- Two of these stand side by side as the spine of a guide robot, and carry its screen, main computer, arms and head.
- Datum: top face of the foot plate. The underside of the cap plate lies 963 above it. Both plates are steel and get welded on.
- The tubes' centre lines are 80 apart. Cables run up between them and need at least 40.
- Steel cross plates are welded to front and rear; their near faces lie 15 in front of and 15 behind the centre lines.
- Worst load: a visitor pushes with 75 N, forward or back, 1,293 above the foot. The pair shares it.
- The top should give less than 5 mm under that push.
- Dry indoor air, inside covers. 160 a year.

The push makes 75 × 1.293 = 97 N m at the foot. The cross plates ask for flat faces 30 mm apart, so a square 30 mm tube fits without packing, and it leaves 50 mm between the pair for cables.

A wall of 1.5 mm is enough. The two sections together have about 2,900 mm³, so the stress is 33 MPa, far below the yield of S235. The top moves about 4 mm, so stiffness decides the wall more than strength does.

Mild steel welds easily to the plates. Each tube is stock section sawn square to 963 mm, with no holes of its own: every thread sits in a welded plate, where there is more metal for it. The tubes are powder coated with the finished column.

The part in CadQuery (millimetres):

```python
"""Column tube."""

import cadquery as cq

DECK_Z, DECK_T = 192, 5
DECK_TOP = DECK_Z + DECK_T
TUBE = 30
TUBE_WALL = 1.5
FOOT = (150, 100, 10)
COLUMN_TOP = 1170
TUBE_L, TUBE_R = COLUMN_TOP - DECK_TOP - FOOT[2], 3

bore = (
    cq.Workplane("XY")
    .rect(TUBE - 2 * TUBE_WALL, TUBE - 2 * TUBE_WALL)
    .extrude(TUBE_L)
    .edges("|Z")
    .fillet(TUBE_R - TUBE_WALL)
)

result = (
    cq.Workplane("XY")
    .rect(TUBE, TUBE)
    .extrude(TUBE_L)
    .edges("|Z")
    .fillet(TUBE_R)
    .cut(bore)
)
```
